Background: a moving head gets its cables from a drag chain that ends above and behind it. Something must hold the chain's end and a small circuit board, and ride with the head.

Datum: midway between two M3 threads, 12 mm apart in x, in the vertical rear edge of the head's carriage plate. That edge is 8 mm high. y points to the rear, z up.

Requirements:
- Seat the chain's end bracket at z = 128.5. It covers x = -15 to 0 and y = 27 to 49, with M3 screws from above at x = -8, y = 34 and 42.
- Hold a 36 x 70 mm board upright behind the carriage edge, by M3 screws at x = 0, z = 61 and 101.
- Pass between a beam, whose rear face is at y = -7, and a tray, whose front face is at y = 12.
- Carry 3 N down and 5 N along x from the chain, moving less than 0.5 mm.
- 300 pieces a year, used indoors.

Two faces at right angles are wanted, one to screw on and one to seat the chain, so a single bent strip does the job. It is laser cut from 2 mm galvanised sheet, which needs no paint.

The leg stands flat on the carriage edge, from y = 0 to 2. That leaves 7 mm to the beam and 10 mm to the tray. It is 26 mm wide and 133.5 mm high. The shelf runs back 49 mm, to the far edge of the chain's bracket.

Thickness is set by stiffness. The chain's 3 N acts about 37 mm behind the leg, a moment of 111 N mm. Over 128 mm of leg with I = 26 x 2³ / 12 = 17 mm⁴, the shelf drops about 0.15 mm, and the top of the leg leans back about 0.26 mm. The 5 N sideways twists the leg and moves the chain's end about 0.17 mm. Together these move it about 0.35 mm, within the 0.5 mm allowed. Sheet of 1 mm would let it drop eight times as far, 1.2 mm.

Two 3.4 mm holes take the carriage screws. The board's standoffs and the chain's M3 clinch nuts are pressed into 4.2 mm holes, so no loose nut has to be held behind the sheet.

The part in FreeCAD (millimetres):

```python
"""Chain riser. Rises behind the beam from the carriage plate, and carries the head board and the X chain's end.

The brief's datum lies at (0, 70, 42) here; the axes point the same ways.
"""

import math
import FreeCAD as App
import Part
from FreeCAD import Vector

BACK = Vector(0, 1, 0)
DOWN = Vector(0, 0, -1)
CLEARANCE = {2: 2.4, 2.5: 2.9, 3: 3.4, 4: 4.5, 5: 5.5}  # ISO 273
STANDOFF_HOLE = 4.2
FOOT_H, SHELL_H, DECK_T = 10, 90, 8
SHELL_TOP = FOOT_H + SHELL_H
DECK_Z = SHELL_TOP + DECK_T
ROD_H = 57
ROD_Z = DECK_Z + ROD_H
GANTRY_Y = 366
BEAM_Z = 43
RUNNER_H = 24
HEAD_X = -110
HEAD_Y, HEAD_Z = GANTRY_Y - 13, 138
CARRIAGE_END = 70
CARRIAGE_T = 8
CARRIAGE_TOP = ROD_Z + BEAM_Z - RUNNER_H - HEAD_Z
CARRIAGE_Z, CARRIAGE_MID = CARRIAGE_TOP - CARRIAGE_T, CARRIAGE_TOP - CARRIAGE_T / 2
RISER_SCREWS = (-6, 6)
RISER_W, RISER_T = 26, 2
HEAD_BOARD_Z = 123
HEAD_BOARD_HOLES = [(0, -20), (0, 20)]
CHAIN_H = 15
CHAIN_SCREWS = [(16, -4), (16, 4)]
X_CHAIN_W = 22
X_CHAIN_Y = 461
X_CHAIN_MOVING = (HEAD_X - 24, 316)


def drill(shape, points, way, d, depth):
    return shape.cut([Part.makeCylinder(d / 2, depth, Vector(*point), way) for point in points])


def folded(end, corner, foot, top, t, width):
    """Bent sheet of thickness t: a flange from end to corner under the top, and a web from there down to the foot."""
    x = -width / 2
    inner, outer = t, 2 * t
    y, z = corner + outer, top - outer  # centre of the bend

    def bend(radius, angle):
        a = math.radians(angle)
        return Vector(x, y + radius * math.cos(a), z + radius * math.sin(a))

    outline = Part.Wire([
        Part.makeLine(Vector(x, end, top), bend(outer, 90)),
        Part.Arc(bend(outer, 90), bend(outer, 135), bend(outer, 180)).toShape(),
        Part.makeLine(bend(outer, 180), Vector(x, corner, foot)),
        Part.makeLine(Vector(x, corner, foot), Vector(x, corner + t, foot)),
        Part.makeLine(Vector(x, corner + t, foot), bend(inner, 180)),
        Part.Arc(bend(inner, 180), bend(inner, 135), bend(inner, 90)).toShape(),
        Part.makeLine(bend(inner, 90), Vector(x, end, top - t)),
        Part.makeLine(Vector(x, end, top - t), Vector(x, end, top)),
    ])
    return Part.Face(outline).extrude(Vector(width, 0, 0))


top, chain = X_CHAIN_MOVING[1] - CHAIN_H / 2 - HEAD_Z, X_CHAIN_Y - HEAD_Y
riser = folded(chain + X_CHAIN_W / 2, CARRIAGE_END, CARRIAGE_Z - 1, top, RISER_T, RISER_W)
riser = drill(riser, [(x, CARRIAGE_END, CARRIAGE_MID) for x in RISER_SCREWS], BACK, CLEARANCE[3], RISER_T)
riser = drill(riser, [(x, CARRIAGE_END, HEAD_BOARD_Z + z) for x, z in HEAD_BOARD_HOLES], BACK, STANDOFF_HOLE, RISER_T)
riser = drill(riser, [(X_CHAIN_MOVING[0] - HEAD_X + u, chain + v, top) for u, v in CHAIN_SCREWS], DOWN, STANDOFF_HOLE, RISER_T)

result = riser
Part.show(result)
```
